- Job: carries the display and two fixed hand grips of an exercise machine above its head tube, and hides their leads.
- Datum: the head tube's centreline. The mast rises square to it, leaning 32° forward from upright. The head tube is 100 mm deep and 50 mm wide, with corners rounded to 7 mm; its top face is at 50 mm.
- Display plate: 116 mm wide, on the user's side, from 230 to 323 mm up. Its lead hole is at 275 mm.
- Grips: 22 mm tubes, one each side, ending 25 mm from the middle plane, 172 mm up and 38 mm in front of the display plate's seat. Their leads run inside.
- The other leads arrive on the side away from the user, about 85 mm up. A snap-in bush guards the leads in each hole: the one that these plugs pass needs a 20 mm hole, the one for the grip leads 12 mm.
- Load: 400 N in any direction at a grip's tip, 257 mm up, and 163 mm toward the user and 82 mm to the side from the mast's middle.
- Indoors, with sweat. 2,000 a year.

The mast has to be a stiff post, a flat seat and a cable duct at once, so I use a box tube: mild steel, 100 x 50 x 3 mm, welded to the head tube. It is as wide as the head tube, and is welded round its foot. Its side walls stand over the head tube's rounded corners, 1.3 mm clear at their inner edge, so there the weld fills a groove.

It is sawn square at both ends, from 50 to 325 mm, which ends it 2 mm above the display plate. The worst pull gives 400 N x 0.26 m = 105 Nm at the foot. Over 21.5 cm³ that is 5 MPa, and a sideways pull gives about 6. The side wall round a grip's root works much harder: the sideways pull bends it there with 400 N x 0.173 m = 69 Nm. By yield lines it bears about 3.6 x 235 MPa x (3 mm)² x 22 mm = 170 Nm, but at 2 mm only 75 Nm. So the grips set the wall, and it must not be thinned; 3 mm also welds easily.

Two 20 mm holes let the plugs through: one at 85 mm in the face away from the user, one at 275 mm behind the display. A 12 mm hole drilled straight through both side walls at 172 mm serves both grips in one stroke. The open top takes a plug. Powder coat keeps off sweat.

The model, in CadQuery:

```python
"""Mast, lying along x from the head tube's centreline; y points toward the user, z to the user's right.

AXLE and GRIP_PATH are places in the whole machine: x forward, y up from the floor.
"""

import cadquery as cq

AXLE = (0, 1120, 0)
BEAM = (100, 50, 3, 5)
HEAD_LEAN = 32
MAST_AT, MAST_TOP, MAST_WIRE = 52, 325, (85, 275)
WIRE_HOLE, GRIP_WIRE_HOLE = 20, 12  # the plugs of the harness pass the bushes
GRIP_PATH = [(125, 1245, 25), (125, 1245, 90), (-87, 1245, 156), (42, 1397, 82)]

HEAD = cq.Location(AXLE, (0, 0, 1), -HEAD_LEAN)


def sawn(w, h, wall, r, start, end):
    """A length of box tube (w, h, wall, corner radius) along x."""
    length = end - start
    stock = cq.Workplane(origin=(start, 0, 0))
    centered = (False, True, True)
    outside = stock.box(length, w, h, centered=centered).edges("|X").fillet(r)
    inside = (
        stock.box(length, w - 2 * wall, h - 2 * wall, centered=centered)
        .edges("|X")
        .fillet(r - wall)
    )
    return outside.cut(inside)


def drill(plane, start, d, depth):
    return cq.Workplane(plane, origin=start).circle(d / 2).extrude(depth)


mast = HEAD * cq.Location((MAST_AT, 0, 0), (0, 0, 1), 90)
grip_wire = (mast.inverse * cq.Location(GRIP_PATH[0])).toTuple()[0]

MAST_HOLES = [
    ("XZ", (MAST_WIRE[0], -BEAM[0] / 2, 0), WIRE_HOLE, -14),
    ("XZ", (MAST_WIRE[1], BEAM[0] / 2, 0), WIRE_HOLE, 14),
    ("XY", grip_wire, GRIP_WIRE_HOLE, -56),
]

result = sawn(*BEAM, BEAM[0] / 2, MAST_TOP)
for hole in MAST_HOLES:
    result = result.cut(drill(*hole))
```
